Staff lift a centrifuge's nylon rotor off its motor shaft for cleaning and put it back at any angle, and it must run true at 4,000 rpm each time; this part joins rotor and shaft and is what they lift by. Heights are from where the shaft's 60° cone, 16 mm at its widest, meets its 9.97 mm pilot: the pilot ends at +15 mm, an M6 nut seats at +24, the rotor's 4.5 mm floor has its underside at +4, with a 22 mm bore and four 4.5 mm holes on a 34 mm circle, and the motor's cover lies at −9. The nut clamps with 1,670 N, the motor gives 0.14 N m and the rotor weighs 4.5 N; 3,000 a year, wiped with 70% ethanol.

A cone centres at any angle, and at 60° it is too steep to stick. The hub has a matching seat, 4 mm high and 14.6 mm wide at its mouth, that runs into a 10 mm bore. Both are turned in one chucking, so they share an axis. At a friction of 0.1 the seat carries 0.1 × 1,670 × 0.0062 / sin 30° = 2 N m, far above the motor's 0.14.

Aluminium 6061-T6 keeps the turning part light and stands wiping with 70% ethanol.

The rotor is pressed on a 22.04 mm spigot, 0.04 mm over its bore, and pulled against a 44 mm flange. The flange is 8 mm thick, enough for four tapped M4 holes.

Above the rotor a neck of 17 mm, 11 mm high under a 21 mm head, gives fingers a hold. It is also the weakest section under the nut: 1,670 N / 148 mm² = 11 MPa.

CAD program (build123d, mm):

```python
"""Hub. Seats on the shaft's cone at any angle; its waisted neck is the rotor's handle.
z points up; the brief's zero, where the shaft's cone meets its pilot, is at z = 141."""

from math import radians, tan
from build123d import *

SHAFT_D = 10
CONE_Z = 141
CONE_ANGLE = 30
HUB_Z, ROTOR_Z, HUB_TOP, FLANGE_D, SPIGOT_D, SPIGOT_TIGHT = 137, 145, 165, 44, 22, 0.04
KNOB_D, WAIST_D, WAIST_Z, HUB_HOLES = 21, 17, (151, 162), PolarLocations(17, 4, 45).locations
CUT = Mode.SUBTRACT


def turned(*profile, rounds=()):
    """A solid of revolution from (radius, z) corners; rounds lists (corner number, radius)."""
    with BuildPart() as body:
        with BuildSketch(Plane.XZ) as section:
            Polygon(*profile, align=None)
            for k, radius in rounds:
                fillet(section.vertices().sort_by_distance((*profile[k], 0))[0], radius)
        revolve(axis=Axis.Z)
    return body.part


def boss(d, z0, z1, taper=0.5):
    """A round post or core pin, d across at z0."""
    return turned((0, z0), (d / 2, z0), (d / 2 - abs(z1 - z0) * tan(radians(taper)), z1), (0, z1))


def cone_r(z):
    """The seat that shaft and hub share: 60 degrees included, too steep to stick."""
    return SHAFT_D / 2 + (CONE_Z - z) * tan(radians(CONE_ANGLE))


HUB_LINE = [(KNOB_D / 2 - 0.5, HUB_TOP), (KNOB_D / 2, HUB_TOP - 0.5), (KNOB_D / 2, WAIST_Z[0]), ((SPIGOT_D + SPIGOT_TIGHT) / 2, WAIST_Z[0] - 1),
            ((SPIGOT_D + SPIGOT_TIGHT) / 2, ROTOR_Z), (FLANGE_D / 2 - 0.5, ROTOR_Z), (FLANGE_D / 2, ROTOR_Z - 0.5), (FLANGE_D / 2, HUB_Z + 0.5), (FLANGE_D / 2 - 0.5, HUB_Z)]


def ring(bore, d, high):
    return turned((bore / 2, 0), (d / 2, 0), (d / 2, high), (bore / 2, high))


with BuildPart() as hub:
    add(turned(*HUB_LINE, (cone_r(HUB_Z), HUB_Z), (SHAFT_D / 2, CONE_Z), (SHAFT_D / 2, HUB_TOP)))
    with Locations((0, 0, WAIST_Z[0])):
        add(ring(WAIST_D, FLANGE_D, WAIST_Z[1] - WAIST_Z[0]), mode=CUT)
    with Locations(HUB_HOLES):
        add(boss(4, HUB_Z, ROTOR_Z, 0), mode=CUT)  # M4

result = hub.part
```
